- Backbone of a bolt-on track unit. Distances run outward along the beam from the large idler's axis.
- An upright 50 mm deep tube carrying that idler meets the beam's inner end at 25 mm.
- Two posts, each 50 mm long and 60 mm wide, stand on top at 60 and 320 mm and hang the unit from the machine.
- A rocking roller pair pivots below, at 239 mm.
- A 50 wide x 40 high tube slides in the outer end to tension the track, with 40 mm of travel. An M8 screw from below, at 357 mm, stops and clamps it.
- Wheel halves run on both sides, 66 mm apart. The slider's cheeks come in to 380 mm.
- Worst load: 4,500 N up at the pivot, when the machine stands on two units; in turns, 1,600 N sideways at the floor, 155 mm below the beam's centre.
- Mud and water. 240 a year.

The neighbours settle the section more than the load does. A stock tube of 60 x 50 x 4 mm is 52 x 42 mm inside, so the 50 x 40 slider telescopes in it without machining. Outside, it leaves 3 mm to the wheels on each side.

Between the posts the pivot load gives 4,500 x 179 x 81 / 260 = 251 N m, only about 22 MPa. The side force twists the tube with 248 N m, about 12 MPa in shear. S235 is ample, and it welds readily to posts, upright and pivot.

The beam is sawn to 345 mm, from the upright's face to 25 mm past the second post, 10 mm short of the slider's cheeks. Its one hole, 9 mm in the underside and 13 mm from the outer end, passes the clamping screw.

The model, in CadQuery:

```python
"""Carrier beam. The origin is the middle of the tube, 197.5 mm outward from the large idler's axis; x points outward, z up.

BIG_U, BEAM_START, BEAM_END, STOP_SCREW_U and BEAM_U count from the machine's middle, which puts that axis at 245.
"""

import cadquery as cq

CLEAR = {3: 3.4, 4: 4.5, 5: 5.5, 6: 6.6, 8: 9, 10: 11, 12: 13.5, 16: 17}  # clearance holes
BIG_U = 245
BOX_W, BOX_H, BOX_WALL, BOX_R = 60, 50, 4, 5
BEAM_END = 615
BEAM_START = BIG_U + BOX_H / 2
STOP_SCREW_U = 602
BEAM_U = (BEAM_START + BEAM_END) / 2
length = BEAM_END - BEAM_START

bore = (
    cq.Workplane("XY")
    .box(length, BOX_W - 2 * BOX_WALL, BOX_H - 2 * BOX_WALL)
    .edges("|X")
    .fillet(BOX_R - BOX_WALL)
)
stop_screw_hole = (
    cq.Workplane("XY", origin=(STOP_SCREW_U - BEAM_U, 0, -BOX_H / 2))
    .circle(CLEAR[8] / 2)
    .extrude(BOX_WALL + 1)
)
tube = (
    cq.Workplane("XY")
    .box(length, BOX_W, BOX_H)
    .edges("|X")
    .fillet(BOX_R)
    .cut(bore)
    .cut(stop_screw_hole)
)

result = tube
```
